Each motor of our mini drone stands in an open pod, and this part shuts it in. All heights are from the ground, radii from the motor's axis, in mm.

The motor is 8 across and its can ends at z 20.2, with a 2.6 boss up to z 20.8. A propeller hub turns above z 21.4. The pod is 10 across at its foot and 9.7 at its mouth, at z 14.9. On two opposite sides it has a slot 3 wide, closed outside by a bar whose inner face is at radius 5.25 and whose underside is at z 10.5. Below each bar is an open window 2.6 wide.

The propeller pulls the motor up with 0.36 N at most, and falls of 1 m jerk it harder. The motor sheds 1.25 W, and its can may reach 70 °C; let the propeller's wash reach it. Fitting must take one push, and a repair shop should be able to remove it. Annual quantity: 800,000.

Heat and a snap fit in a thin wall decide the material: PA6, injection moulded. It stays tough at 70 °C and makes good springs.

The cap is 9.7 mm across at its rim and ends at z 21.2, 0.2 mm under the hub. Its ceiling is 0.1 mm above the can, so the motor can't climb out. A 5.6 mm hole in the top and two side vents, 2.6 mm wide, let the wash down onto the can.

Two tabs reach through the pod's slots, and their barbs catch 0.35 mm under the bars. They are 0.7 mm thick and, with arched reliefs beside their roots, bend over about 5.9 mm. They are curved in section, which puts their inner edges 0.51 mm from the neutral axis, so snapping in strains them by 3 x 0.51 x 0.35 / 5.9² = 1.5%, which PA6 bears. They splay outward by 3°, which leaves them nearly 0.4 mm beside the can to bend into. Pressing the barbs in through the windows frees the cap.

The tabs also narrow toward their barbs, so the mould shuts off along them without slides.

CAD program (CadQuery, mm):

```python
"""Motor cap."""

import math
import cadquery as cq

LEAN = 3
FINE = 0.6
FIT = 0.2
SHUT = 3  # the least lean of an edge along which a mould's halves slide shut
LEAD = 0.3
POD_D = 10
POD_TOP = 14.9
CAP_D = 9.7
CAP_TOP = 21.2
CAP_HOLE, CAP_VENT_W, CAP_VENT_Z = 5.6, 2.6, 17.2  # they let the propeller's wash onto the can
MOTOR_D = 8
MOTOR_L = 16
MOTOR_Z = 4.2
LATCH_Z = 10.5
LATCH_R = 5.25
TAB_W, TAB_INNER_R, BARB, RELIEF_W, RELIEF_H = 2.7, 4.45, 0.35, 1.2, 1.3
RELIEF_X = (TAB_W + RELIEF_W) / 2 + 0.05


def slope(angle):
    return math.tan(math.radians(angle))


def block(width, length, root, tip, draft=FINE):
    """A rib or pocket of that plan about z at height root, drawn in toward height tip."""
    d = 2 * abs(tip - root) * slope(draft)
    return (
        cq.Workplane("XY", origin=(0, 0, root))
        .rect(width, length)
        .workplane(offset=tip - root)
        .rect(width - d, length - d)
        .loft(ruled=True)
    )


def peg(d, root, tip, draft=FINE):
    """A boss or bore about z, d across at height root and drawn in toward tip."""
    r0 = d / 2
    r1 = r0 - abs(tip - root) * slope(draft)
    return turned([(0, root), (r0, root), (r1, tip), (0, tip)])


def turned(profile):
    """A profile of (radius, z) revolved about z."""
    return cq.Workplane("XZ").polyline(profile).close().revolve(360, (0, 0, 0), (0, 1, 0))


def cap_vents():
    return block(2 * CAP_D, CAP_VENT_W, CAP_TOP, CAP_VENT_Z, LEAN)


def tab_plan(down_to):
    """The width of a cap's tabs."""
    return block(TAB_W, 2 * POD_D, POD_TOP, down_to, SHUT)  # they taper toward their barbs


def cap_reliefs():
    """The arches in a cap's rim, on both sides of each tab."""
    r, rise = RELIEF_W / 2, RELIEF_H - RELIEF_W / 2
    crown = r - rise * slope(SHUT)
    top = crown - r * slope(SHUT)
    arch = (
        cq.Sketch()
        .polygon([(-r, 0), (r, 0), (top, RELIEF_H), (-top, RELIEF_H), (-r, 0)])
        .vertices(">Y")
        .fillet(crown - 0.01)
    )
    return (
        cq.Workplane("XZ", origin=(RELIEF_X, 0, POD_TOP))
        .placeSketch(arch)
        .extrude(POD_D, both=True)
        .mirror("YZ", union=True)
    )


def make_motor_cap():
    catch, tip, ceiling = LATCH_Z - FIT, LATCH_Z - 1.4, MOTOR_Z + MOTOR_L + FIT / 2
    behind_tabs = block(2 * RELIEF_X, 2 * POD_D, tip, CAP_TOP, 0)
    cap = peg(CAP_D, POD_TOP, CAP_TOP).faces(">Z").edges().fillet(0.9)
    cap = cap.cut(peg(MOTOR_D + FIT, POD_TOP, ceiling))
    # lead-in of the bore, which leaves the tabs' roots whole
    cap = cap.cut(peg(MOTOR_D + FIT + 0.4, POD_TOP, POD_TOP + LEAD, 45).cut(behind_tabs))
    cap = cap.cut(peg(CAP_HOLE, ceiling, CAP_TOP, 0))
    cap = cap.cut(cap_vents())
    # two tabs, splayed to leave them room beside the can, each with a barb that snaps under a bar of the pod
    root_r, catch_r = CAP_D / 2, CAP_D / 2 + (POD_TOP - catch) * slope(SHUT)
    tabs = turned(
        [
            (CAP_HOLE / 2, POD_TOP),
            (root_r, POD_TOP),
            (catch_r, catch),
            (LATCH_R + BARB, catch),
            (LATCH_R + BARB, catch - 0.3),
            (catch_r - 0.2, tip),
            (CAP_HOLE / 2, tip),
        ]
    ).intersect(tab_plan(tip))
    cap = cap.union(tabs)
    # room behind the tabs and arched reliefs beside them, so that they bend over their whole length
    cap = cap.cut(peg(2 * TAB_INNER_R, tip, POD_TOP + RELIEF_H - 0.1, SHUT).intersect(behind_tabs))
    return cap.cut(cap_reliefs())


result = make_motor_cap()
```
